- Carries a pillar drill's table on a 59.95 mm column. It slides, swings round and clamps.
- Datum: the column's axis, level with the table's tilt axis. The table is in front.
- Table arm: a 66 mm round face, 47 mm ahead, held by a central M12 x 30 bolt that enters 15.5 mm. A 5.5 mm dog locates it 25 mm below centre. A curved scale lies round the edge.
- Rack: 14 mm wide, on the right, out to 38.1 mm.
- Gear: 36.1 mm across, 14 mm wide, on an 8 mm pin 53.2 mm right and 6.6 mm down.
- Worm: 21 mm across, 23 mm long, centred above the gear, 19 mm up. Its 13.95 mm shaft runs out to a crank at 78.3 mm, and it thrusts outward with 300 N.
- Clamp: M10 x 40 hand lever.
- Load: 1,200 N down, 172 mm ahead.
- Chips and grease. 5,000 a year.

One piece must be slide, clamp and gearbox. Sand-cast iron allows that: a single core forms the bore and the rooms for rack, gear and worm.

- **Bore:** 60 mm across and 72 mm long. The load tips it with 1,200 x 0.172 = 206 N m, so its ends press on the column with at least 206 / 0.072 = 2.9 kN. A shorter bore would press harder.
- **Gearbox:** its rooms open into the bore. Gear and worm go in that way, so no cover is needed. The worm's shoulder thrusts on the outer wall, whose 14 mm hole guides the shaft over 13 mm.
- **Tilt face:** 17 mm of iron behind it takes the M12 thread. A 5.6 mm hole receives the dog, and two 2 mm holes the scale's rivets.
- **Clamp:** a 3 mm slit at the back runs between two lugs, one clear and one tapped M10. It is cut last, so that the bore is machined in a closed ring.

CAD program (CadQuery, mm):

```python
"""Table bracket."""

import math
import cadquery as cq

COLUMN_D = 60
LEAD_IN = 1
CAST_DRAFT = 1.5
CAST_STOCK = 2.5
CAST_FILLET = 3
MODULE = 1.5
RACK_T = 8
RACK_X = 30.1
HELIX = 4.8
GEAR_TEETH = 22
GEAR_PIN_D = 8
LIFT_PITCH = math.pi * MODULE / math.cos(math.radians(HELIX))
GEAR_R = GEAR_TEETH * LIFT_PITCH / (2 * math.pi)
WORM_R = 9
WORM_L = 23
WORM_SHAFT_D = 14
GEAR_X = RACK_X + RACK_T - MODULE + GEAR_R
TILT_Y = -47
TILT_D = 66
BRACKET_D, BRACKET_WAIST_D, BRACKET_HALF, BEAD_H = 77, 73, 36, 7
GEARBOX_X, GEARBOX_HALF, GEARBOX_LOW, GEARBOX_KNEE, GEARBOX_LEAN = 76, 20, -31, 4, 3
WORM_PAD_X, WORM_PAD_D, RACK_RIB_X, RACK_RIB_HALF = 78, 24, 45, 12
GEAR_ROOM_W, RACK_ROOM_X, WORM_ROOM_D, WORM_SEAT_D = 16, 39.5, 24, 22
WORM_Z = 19
GEAR_Z = WORM_Z - WORM_R - GEAR_R
LUG_D = 26
SLIT = 3
BRACKET_LUG_Y, BRACKET_LUG_HALF = 49, 20
DOG_D = 5.5
INDEX_Z, INDEX_HOLE_D, INDEX_HOLE_DEEP = -25, DOG_D + 0.1, 6  # a dog screw under the tilt bolt holds the table level
SCALE_W = 6
SCALE_RIVET = 55
SCALE_Y = -43.5


def sin(degrees):
    return math.sin(math.radians(degrees))


def cos(degrees):
    return math.cos(math.radians(degrees))


def tan(degrees):
    return math.tan(math.radians(degrees))


def lean(length, draft=CAST_DRAFT):
    """How far a face with draft falls back over a length."""
    return length * tan(draft)


def outline(points):
    """A closed outline through (u, v) or (u, v, corner radius)."""
    corners = [p[:2] for p in points]
    sketch = cq.Sketch().polygon([*corners, corners[0]])
    for u, v, radius in (p for p in points if len(p) == 3):
        sketch = sketch.vertices(cq.selectors.NearestToPointSelector((u, v, 0))).fillet(radius).reset()
    return sketch


def rod(d, start, end):
    """A round rod between two points."""
    way = cq.Vector(*end) - cq.Vector(*start)
    return cq.Solid.makeCylinder(d / 2, way.Length, cq.Vector(*start), way)


def boss(d, start, end, draft=CAST_DRAFT):
    """A round boss between two points, narrowing from d by the draft."""
    way = cq.Vector(*end) - cq.Vector(*start)
    return cq.Solid.makeCone(d / 2, d / 2 - way.Length * tan(draft), way.Length, cq.Vector(*start), way)


def parted(body, low, high):
    """A body that lies across the parting plane y = 0, cut off at low and high along x by faces that have draft."""
    reach = 150
    less = lean(reach)
    ends = [(low, 0), (low + less, -reach), (high - less, -reach), (high, 0), (high - less, reach), (low + less, reach)]
    return body.intersect(cq.Workplane("XY", origin=(0, 0, -400)).polyline(ends).close().extrude(800))


def mirrored(half):
    """The points of an outline that is symmetric about u = 0, from those on one side."""
    return [*half, *[(-p[0], *p[1:]) for p in half[::-1] if p[0]]]


def bracket_casting():
    """The bracket's outside, parted at y = 0, with stock on the tilt face, the worm's pad and the lever's seat."""
    r, waist, bead, tall = BRACKET_D / 2, BRACKET_WAIST_D / 2, BRACKET_HALF - BEAD_H, BRACKET_HALF + 10
    foot = GEARBOX_HALF - (GEARBOX_KNEE - GEARBOX_LOW) * tan(GEARBOX_LEAN)
    box = cq.selectors.BoxSelector

    gearbox = (
        cq.Workplane("YZ")
        .placeSketch(outline([(-5, GEARBOX_LOW), (foot, GEARBOX_LOW + lean(foot + 5), 3), (GEARBOX_HALF, GEARBOX_KNEE, 20), (GEARBOX_HALF, tall), (-5, tall)]))
        .extrude(tall + GEARBOX_X)
        .intersect(
            cq.Workplane("XY", origin=(0, 0, -2 * tall))
            .polyline([(-1, -10), (GEARBOX_X + lean(10), -10), (GEARBOX_X - lean(30), 30), (-1, 30)])
            .close()
            .extrude(4 * tall)
        )
        .faces(">X")
        .edges()
        .filter(lambda edge: edge.Center().y > 0 and edge.Center().z < BRACKET_HALF)
        .fillet(2.5)
    )

    lugs = (
        cq.Workplane("ZY", origin=(BRACKET_D, 0, 0))
        .placeSketch(outline(mirrored([(LUG_D / 2 + 1, 20), (LUG_D / 2 - 0.3, BRACKET_LUG_Y + LUG_D / 2, LUG_D / 2 - 1)])))
        .extrude(2 * BRACKET_D)
    )
    lugs = (
        parted(lugs, -BRACKET_LUG_HALF - CAST_STOCK - 0.5, BRACKET_LUG_HALF + lean(BRACKET_LUG_Y))
        .faces("<X or >X")
        .edges()
        .filter(lambda edge: edge.Center().y > 21)
        .fillet(3)
    )

    # Barrel with its beads, the rack's rib and the gearbox
    body = (
        cq.Workplane("XZ")
        .placeSketch(outline([(0, -tall), (r, -tall), (r, -bead, 2), (waist, 3 - bead, 4), (waist, bead - 3, 4), (r, bead, 2), (r, tall), (0, tall)]))
        .revolve(360, (0, 0, 0), (0, 1, 0))
        .rotate((0, 0, 0), (0, 0, 1), -90)
    )
    rib = (
        cq.Workplane("XY", origin=(0, 0, -tall))
        .placeSketch(outline([(0, -5), (RACK_RIB_X, -5), (RACK_RIB_X - lean(RACK_RIB_HALF + 5), RACK_RIB_HALF, 3), (0, RACK_RIB_HALF)]))
        .extrude(2 * tall)
    )
    body = body.union(rib).edges(box((30, RACK_RIB_HALF - 0.1, 1 - tall), (r + 0.5, RACK_RIB_HALF + 0.1, tall - 1))).fillet(2.5)
    body = body.union(gearbox).edges(box((25, 1, GEARBOX_LOW - 1), (RACK_RIB_X + 1, r, tall - 1))).fillet(2)

    # Ends with draft, then the other half
    ends = (
        cq.Workplane("ZY", origin=(2 * GEARBOX_X, 0, 0))
        .polyline(mirrored([(BRACKET_HALF, 0), (BRACKET_HALF - lean(BRACKET_D), BRACKET_D)]))
        .close()
        .extrude(4 * GEARBOX_X)
    )
    body = (
        body.intersect(ends)
        .faces("<Z or >Z")
        .edges()
        .filter(lambda edge: edge.Center().y > 1)
        .fillet(1.5)
        .mirror("XZ", union=True)
    )

    # Lugs, tilt boss and worm pad
    body = body.union(lugs).edges(box((-24, 25, -16), (24, waist + 0.1, 16))).fillet(CAST_FILLET)
    body = (
        body.union(boss(TILT_D - 2 * lean(SCALE_Y + SCALE_W / 2), (0, 0, 0), (0, TILT_Y - CAST_STOCK, 0)))
        .faces("%CONE")
        .faces("<Y")
        .edges()
        .filter(lambda edge: edge.geomType() != "LINE" and edge.Center().y > TILT_Y)
        .fillet(2)
    )
    body = body.union(boss(WORM_PAD_D + 2 * (WORM_PAD_X - GEARBOX_X + 0.5), (GEARBOX_X - 0.5, 0, WORM_Z), (WORM_PAD_X + 2 * CAST_STOCK, 0, WORM_Z), 45))
    return parted(body, -GEARBOX_X, WORM_PAD_X + CAST_STOCK)


def bracket_hollow():
    """The cored rooms of rack, gear and worm"""
    half, r, tall = GEAR_ROOM_W / 2, GEAR_R + MODULE + 1, BRACKET_HALF + 5
    worm_room = (
        cq.Workplane("YZ", origin=(0, 0, WORM_Z))
        .circle(WORM_ROOM_D / 2)
        .extrude(GEAR_X + WORM_L / 2 - CAST_STOCK)
        .faces(">X")
        .edges()
        .fillet(2.5)
    )
    return (
        cq.Workplane("XZ", origin=(0, half, 0))
        .moveTo(0, -tall)
        .lineTo(RACK_ROOM_X, -tall)
        .lineTo(RACK_ROOM_X, GEAR_Z - r - CAST_FILLET)
        .tangentArcPoint((CAST_FILLET, CAST_FILLET))
        .lineTo(GEAR_X, GEAR_Z - r)
        .threePointArc((GEAR_X + r, GEAR_Z), (GEAR_X, GEAR_Z + r))
        .lineTo(RACK_ROOM_X + CAST_FILLET, GEAR_Z + r)
        .tangentArcPoint((-CAST_FILLET, CAST_FILLET))
        .lineTo(RACK_ROOM_X, tall)
        .lineTo(0, tall)
        .close()
        .extrude(2 * half)
        .faces("|Y")
        .edges()
        .filter(lambda edge: edge.Center().x > RACK_X)
        .fillet(2.2)
        .union(worm_room)
    )


bracket = bracket_casting().cut(bracket_hollow())
bracket = bracket.cut(rod(COLUMN_D, (0, 0, -BRACKET_HALF), (0, 0, BRACKET_HALF)))
# The chamfer at the bore's mouth
bracket = bracket.cut(boss(COLUMN_D + 2 * LEAD_IN, (0, 0, -BRACKET_HALF), (0, 0, 2 * LEAD_IN - BRACKET_HALF), 45))

# Tilt face, with an M12, the index screw's hole and the scale's two rivets
bracket = (
    bracket.cut(rod(2 * TILT_D, (0, TILT_Y, 0), (0, 2 * TILT_Y, 0)))
    .cut(rod(12, (0, TILT_Y, 0), (0, 0, 0)))
    .cut(rod(INDEX_HOLE_D, (0, TILT_Y, INDEX_Z), (0, TILT_Y + INDEX_HOLE_DEEP, INDEX_Z)))
)
for angle in (-SCALE_RIVET, SCALE_RIVET):
    bracket = bracket.cut(rod(2, *[(radius * sin(angle), SCALE_Y, radius * cos(angle)) for radius in (TILT_D / 2 - 6, TILT_D / 2)]))

# Worm and gear pin
bracket = (
    bracket.cut(rod(BRACKET_D, (WORM_PAD_X, 0, WORM_Z), (2 * WORM_PAD_X, 0, WORM_Z)))
    .cut(rod(WORM_SHAFT_D, (0, 0, WORM_Z), (WORM_PAD_X, 0, WORM_Z)))
    .cut(rod(WORM_SEAT_D, (0, 0, WORM_Z), (GEAR_X + WORM_L / 2, 0, WORM_Z)))
    .cut(rod(GEAR_PIN_D, (GEAR_X, -GEARBOX_HALF, GEAR_Z), (GEAR_X, GEARBOX_HALF, GEAR_Z)))
)

# Clamp: the lever's seat, the slit, and an M10 in the far lug
bracket = (
    bracket.cut(rod(LUG_D - 2, (-BRACKET_LUG_HALF, BRACKET_LUG_Y, 0), (-BRACKET_D, BRACKET_LUG_Y, 0)))
    .cut(cq.Workplane("XY").box(SLIT, BRACKET_LUG_Y + LUG_D, 2 * BRACKET_HALF, centered=(True, False, True)))
    .cut(rod(11, (0, BRACKET_LUG_Y, 0), (-BRACKET_LUG_HALF, BRACKET_LUG_Y, 0)))
    .cut(rod(10, (0, BRACKET_LUG_Y, 0), (BRACKET_D, BRACKET_LUG_Y, 0)))
)

result = bracket
```
